Task: the fixed centre stem of a small liquid coupling. Measure rearward from its flat front face.

When shut, the head closes a sleeve's 3.2 bore with an O-ring, 1.8 x 0.8. On coupling, a bought insert moves 3.1 back over it. The insert's flat valve, 3.1 across, rests on the face with up to 6 N. Its seat, bored 3.2 and 1.2 long, opens behind to 4.4. The head must then leave at least 1.5 mm² for liquid.

At the rear the stem sits in a pocket 5.44 across and 0.8 deep, with its floor at 17.0 and a 1.5 outlet hole in the middle. A spring, 5.2 outside and 4.0 inside, bears on the stem at 16.2 with 8 to 13 N and needs centring. Liquid must get from inside the spring to the hole.

Water and 70% ethanol at 1 bar. 200,000 a year.

The head has to seal when shut and get out of the way when open, so it is short. The ring's groove, 1.9 across, runs from 0.5 to 1.6 mm behind the face, and a small flange 2.8 across ends at 1.85. With the insert in place its seat begins at 3.1 − 1.2 = 1.9 mm, which leaves a ring gap of about 0.2 mm: π × 3.0 × 0.2 = 1.9 mm².

The rod is 1.8 mm thick. In PEEK, as a column free at the head, it buckles near 23 N, against a load of 6 N. Plain PP would buckle near 10 N.

A pilot 3.8 across centres the spring. The base, 5.5 across, presses into the pocket with 0.06 mm of interference. A channel 1.8 mm wide crosses the base and runs up both sides of the pilot to let the liquid through.

The stem is moulded, split along its axis. The groove is turned afterwards so that no seam crosses the seal.

CAD program (CadQuery, mm):

```python
"""Stem. The head is short and its back flange small, so that liquid passes it inside the insert."""

import math

import cadquery as cq

PLAY = 0.1
FACE_Y = 5.5
STEM_D = 3.1
STEM_GROOVE_D = 1.9
STEM_GROOVE_W = 1.1
STEM_LAND, STEM_BACK, STEM_BACK_D, STEM_CONE, ROD_D = 0.5, 0.25, 2.8, 0.4, 1.8
BASE_Y = 21.7
BASE_D = 5.5
BASE_T = 0.8
PILOT_D = 3.8
PILOT_L = 1
NOTCH_W = 1.8
SHOULDER_DRAFT = 3


def turned(*points):
    """A round solid about y, from (radius, y) corners that are closed along the axis."""
    profile = [(0, points[0][1]), *points, (0, points[-1][1])]
    return cq.Workplane("XY").polyline(profile).close().revolve(360, (0, 0, 0), (0, 1, 0))


head, root, back, rod = STEM_D / 2, STEM_GROOVE_D / 2, STEM_BACK_D / 2, ROD_D / 2
groove_end, base = STEM_LAND + STEM_GROOVE_W, BASE_Y - FACE_Y
head_end = groove_end + STEM_BACK
stem = turned((head - PLAY, 0), (head, STEM_LAND / 2), (head, STEM_LAND), (root, STEM_LAND), (root, groove_end), (back, groove_end), (back, head_end),
              (rod, head_end + STEM_CONE), (rod, base - 2 * PILOT_L), (PILOT_D / 2, base - PILOT_L), (PILOT_D / 2, base),
              (BASE_D / 2, base), (BASE_D / 2, base + BASE_T - PLAY), (BASE_D / 2 - PLAY, base + BASE_T))

# A channel across the base and up both sides of the pilot lets the liquid through
inner, outer = rod + PLAY, rod + PLAY + BASE_D / 2
inner_z = NOTCH_W / 2
outer_z = inner_z + BASE_D / 2 * math.tan(math.radians(SHOULDER_DRAFT))
for side in (1, -1):
    notch = (
        cq.Workplane("XZ", origin=(0, base, 0))
        .polyline([(side * inner, -inner_z), (side * outer, -outer_z), (side * outer, outer_z), (side * inner, inner_z)])
        .close()
        .extrude(BASE_D / 2, both=True)
    )
    stem = stem.cut(notch)
stem = stem.cut(cq.Workplane("XY").box(BASE_D, 2 * BASE_T, NOTCH_W).translate((0, base + BASE_T, 0)))

result = stem
```
